In a robot joint, this hollow shaft carries the motor's rotor and drives a strain wave gear. A 12 mm cable tube runs through it and turns separately. Distances are from the front face.

- Gear input: sits on the front face with four M3 screws on a 24 mm circle. Its 16 mm collar enters 2.5 mm, and a 16 mm tube seal, 3 mm long, lies behind it.
- Front bearing, 30 mm bore: 0.2 to 4.2 mm.
- Rotor, 51 mm bore, bonded: 12 to 25 mm.
- Brake disc, 23 mm bore with flats 21 mm apart: 31.7 to 35.5 mm.
- Rear bearing, 20 mm bore: 39.3 to 43.3 mm. An encoder ring follows, to 48.2 mm; its bore is 20.05 mm, and it is bonded on.
- Tube bearing, 18 mm outside, 4 mm wide, inside the rear end.
- Motor peak 3.9 N m, about 2,600 rpm, warming by some 45 K.
- 120 a year.

Torque hardly matters here: 3.9 N m gives about 1 MPa in the 30 mm front end, through which it reaches the gear. Low inertia and true seats matter more, so the shaft is turned from 7075-T6 bar.

- The bore is 13 mm, which leaves 0.5 mm all round the cable tube.
- A 54 mm rim stops the rotor. Its seat is 0.025 mm under on the radius, for the glue.
- Both bearing journals are 0.006 mm over on the radius, for a press fit. Aluminium grows into the bearings as it warms, so they need extra internal clearance.
- The tube bearing's pocket begins 0.9 mm behind the rear ball bearing. The wall round the pocket is only 1 mm, and a bearing pressed over it would squeeze the pocket.
- The front pocket is 5.7 mm deep: collar, seal and 0.2 mm of play.

The mill then taps the four M3 holes and cuts the brake's flats, 20.96 mm apart.

The part in build123d (millimetres):

```python
"""Large rotor shaft. Its front face lies on z = -65, and its rear end toward -z; z = 0 is the joint drive's output face."""

import math
from dataclasses import dataclass
from build123d import *

BAND_GAP = 35
FLIP = Rot(180, 0, 0)


def tan(degrees):
    return math.tan(math.radians(degrees))


def polar(r, degrees):
    return r * math.cos(math.radians(degrees)), r * math.sin(math.radians(degrees))


FIT = 0.02
PRESS = 0.006
BOND = 0.025
PITCH = {2.5: 0.45, 3: 0.5, 4: 0.7, 5: 0.8, 6: 1, 8: 1.25, 10: 1.5, 12: 1.75}


@dataclass(frozen=True)
class Holes:
    """Like holes. Each place is a mouth, with z pointing out of the metal."""
    places: tuple
    d: float
    depth: float
    kind: str = "drill"  # or "tap", "ream"
    blind: bool = False
    sink: tuple = None  # a counterbore's diameter and depth
    cone: float = 0  # a countersink's diameter

    @property
    def drill_d(self):
        size = self.d - {"tap": PITCH.get(self.d), "ream": 0.2}.get(self.kind, 0)
        return round(size + 0.001, 1) if size > 2.5 else round(size, 2)

    @property
    def drill_depth(self):
        return self.depth + self.blind * {"tap": 2 * PITCH.get(self.d, 0), "ream": 1}.get(self.kind, 0)

    @property
    def seats(self):
        """Where the screws' heads bear."""
        return [p * Pos(0, 0, -self.sink[1] if self.sink else 0) for p in self.places]


def ring_of(r, count, z, start=0.0, up=True, at=Location()):
    return tuple(at * Pos(*polar(r, start + 360 * k / count), z) * (Location() if up else FLIP) for k in range(count))


def drill(*families, over=0.0):
    """Cuts families of holes from the part that is being built; over: how far they begin above their mouths."""
    for h in families:
        r, core = h.d / 2, h.drill_d / 2
        mouth = [(h.sink[0] / 2, over), (h.sink[0] / 2, -h.sink[1]), (r, -h.sink[1])] if h.sink else [(h.cone / 2, over), (r, r - h.cone / 2)] if h.cone else [(r, over)]
        line = [(0, over), *mouth, (r, -h.depth)]
        if h.blind and core < r:
            line += [(core, -h.depth), (core, -h.drill_depth)]
        line.append((0, -h.drill_depth - h.blind * core * tan(31)))
        cutter = Solid.revolve(Face(Wire.make_polygon([(u, 0, v) for u, v in line])), 360, Axis.Z)
        add([p * cutter for p in h.places], mode=Mode.SUBTRACT)


def chamfered(outline):
    """An outline of (r, z) and (r, z, chamfer) corners as plain points."""
    points = []
    for before, corner, after in zip(outline[-1:] + outline[:-1], outline, outline[1:] + outline[:1]):
        size = corner[2] if len(corner) > 2 else 0
        for other in (before, after) if size else (corner,):
            share = size / math.dist(corner[:2], other[:2]) if size else 0
            points.append(tuple(round(c + (o - c) * share, 4) for c, o in zip(corner[:2], other[:2])))
    return [p for p, q in zip(points, points[1:] + points[:1]) if p != q]


def turned(outline, *holes):
    """A piece revolved about Z, with its holes."""
    with BuildPart() as piece:
        with BuildSketch(Plane.XZ):
            Polygon(*chamfered(outline), align=None)
        revolve(axis=Axis.Z)
        drill(*holes)
    return piece.part


TUBE_R = 6
SHAFT_BORE_R = 6.5
REAR_BEARING, TUBE_BEARING = (10, 13.5, 4), (TUBE_R, 9, 4)  # 6704 and 6701: bore radius, outer radius, width
BRAKE_SEAT_R = 11.5
BRAKE_FLATS = 21
CAP_T = 3
SHIM_T = 0.2  # friction shims from cup to sensor to flange to link, and the shim that sets the rotor's end play
TUBE_SEAL_R = 8
TUBE_SEAL_T = 3
WAVE_COLLAR = 2.5
ROTOR_SEAL_T = 4
ROTOR_SEAL_SET = 0.4
WAVE_HUB = 5
LEDGE_T = 0.8
THICK_BUSH = (4.6, 6)
STANDOFF_L = 5
MAGNET_T = 2
MAGNET_GAP = 1.3
RING_LIP = 0.8
RING_SHIM_T = 0.7
BOARD_T = 1.6
CLAMP_POST_L = 10
LOOM_CLAMP_EAR = 3


@dataclass(frozen=True)
class Drive:
    """One size of joint drive. The defaults are those of axes 1 and 2."""
    name: str = "Large"
    frame: str = "Large"  # the size whose output flange, sensor, hub, bearings and clamp ring it shares
    rated: int = 140
    peak: int = 176
    ratio: int = 160
    screw: float = 4  # output flange, mounting flange
    light_screw: float = 3  # clamp ring, cap, wave generator
    rim_r: float = 50  # output flange
    rim_t: float = 9
    face_z: float = -SHIM_T  # under the link's friction shim
    link_bolt_r: float = 46
    well_r: float = 29.5
    web_z: float = -9  # the back of the flange's web
    boss_r: float = 33
    hub_bolt_r: float = 25
    sensor_plate: float = 4
    neck: tuple = (11, 6)  # the sensor's measuring tube: radius, length
    cup_bore_r: float = 10
    bearing: tuple = (30, 45, 13, 37.1)  # crossed rollers: bore radius, outer radius, width, rollers' radius
    bearing_z: float = -16
    seal: tuple = (40, 4)  # outer radius, width
    clamp_r: float = 52.5
    clamp_t: float = 5
    clamp_bolt_r: float = 48.5
    mount_z: float = -BAND_GAP
    mount_t: float = 6
    mount_r: float = 61.5
    mount_bolt_r: float = 56.5
    pilot_r: float = 50
    shell_r: float = 46
    floor_z: float = -36
    ledge_r: float = 41.8
    cup_r: float = 31.75
    cup_z: float = -28  # the flexspline's boss on the sensor
    cup_boss: tuple = (20, 5)  # radius, thickness
    cup_screw: float = 5
    cup_bolt_r: float = 15
    gear_l: float = 32
    gear_r: float = 42.5
    gear_t: float = 10
    gear_screw: float = 4
    gear_bolt_r: float = 37.5
    gear_grip: float = 6  # thread engaged in the motor housing
    wave_t: float = 3
    wave_bolt_r: float = 12
    front_bearing: tuple = (15, 18.5, 4)  # 6706
    wall_t: float = 10.5  # between gear and motor
    stator_r: float = 42.5
    gap_r: float = 31.5
    rotor_r: float = 25.5
    stack: float = 13
    overhang: float = 5.5  # end windings
    stator_rim: float = 2.2
    motor_r: float = 48.5
    cap_bolt_r: float = 45.5
    brake_r: float = 34
    brake_t: float = 10
    disc_r: float = 31
    lead_r: float = 37
    lead_d: float = 2
    bush: tuple = THICK_BUSH

    well_z = property(lambda d: d.face_z - d.screw)
    hub_z = property(lambda d: d.web_z - SHIM_T - d.sensor_plate)
    gauge_hole_r = property(lambda d: d.neck[0] + 2.5)
    bearing_back = property(lambda d: d.bearing_z - d.bearing[2])
    hub_back = property(lambda d: d.cup_z - d.cup_boss[1] + 1.5)
    gear_back = property(lambda d: d.cup_z - d.gear_l)
    shaft_z = property(lambda d: d.gear_back - WAVE_HUB)
    rotor_seal_z = property(lambda d: d.gear_back - ROTOR_SEAL_SET)
    front_bearing_z = property(lambda d: d.rotor_seal_z - ROTOR_SEAL_T - LEDGE_T - d.front_bearing[2])
    wall_back = property(lambda d: d.gear_back - d.wall_t)
    stack_z = property(lambda d: d.wall_back - 1 - d.overhang)
    winding_back = property(lambda d: d.stack_z - d.stack - d.overhang)
    brake_back = property(lambda d: d.winding_back - 1 - d.brake_t)
    cap_back = property(lambda d: d.brake_back - CAP_T)
    board_z = property(lambda d: d.cap_back - STANDOFF_L)
    rear_bearing_z = property(lambda d: d.cap_back + 1 + SHIM_T)
    seal_floor = property(lambda d: d.shaft_z - WAVE_COLLAR - 0.2 - TUBE_SEAL_T)
    magnet_z = property(lambda d: d.board_z + MAGNET_GAP)
    board_top = property(lambda d: d.board_z - BOARD_T)
    ring_z = property(lambda d: d.board_top - MAGNET_GAP - MAGNET_T)
    tube_back = property(lambda d: d.ring_z + RING_LIP + RING_SHIM_T)
    tube_length = property(lambda d: d.well_z - d.tube_back)
    clamp_z = property(lambda d: d.board_top - CLAMP_POST_L - LOOM_CLAMP_EAR)


LARGE = Drive()


def shaft_outline(d):
    front, journal, rear, shoulder = d.shaft_z, d.front_bearing[0] + PRESS, REAR_BEARING[0] + PRESS, d.rear_bearing_z + REAR_BEARING[2]
    seat, pocket, floor, collar = d.rotor_r - BOND, TUBE_BEARING[1] - PRESS, d.magnet_z + TUBE_BEARING[2], min(d.wall_back - 1, d.front_bearing_z - 0.5)
    return [(SHAFT_BORE_R, d.seal_floor, 0.3), (TUBE_SEAL_R, d.seal_floor), (TUBE_SEAL_R, front, 0.3), (journal, front, 0.3), (journal, d.front_bearing_z), (journal + 0.9, d.front_bearing_z),
            (journal + 0.9, collar), (d.rotor_r + 1.5, collar, 0.3), (d.rotor_r + 1.5, d.stack_z, 0.2), (seat, d.stack_z), (seat, d.stack_z - d.stack, 0.5),
            (BRAKE_SEAT_R - FIT, d.stack_z - d.stack), (BRAKE_SEAT_R - FIT, shoulder, 0.4), (rear, shoulder), (rear, d.magnet_z, 0.3),
            (pocket, d.magnet_z, 0.3), (pocket, floor), (pocket - 1.2, floor), (pocket - 1.2, floor + 0.6), (SHAFT_BORE_R, floor + 0.6, 0.3)]


def shaft_holes(d):
    return dict(wave=Holes(ring_of(d.wave_bolt_r, 4, d.shaft_z, 45), d.light_screw, 2 * d.light_screw + 1, "tap", True))


d = LARGE

with BuildPart() as shaft:
    add(turned(shaft_outline(d), *shaft_holes(d).values()))
    with BuildSketch(Plane.XY.offset(d.winding_back - 1)):  # flats for the brake disc
        with GridLocations(0, BRAKE_FLATS + 6 - 2 * FIT, 1, 2):
            Rectangle(3 * BRAKE_SEAT_R, 6)
    extrude(amount=-d.brake_t, mode=Mode.SUBTRACT)

result = shaft.part
```
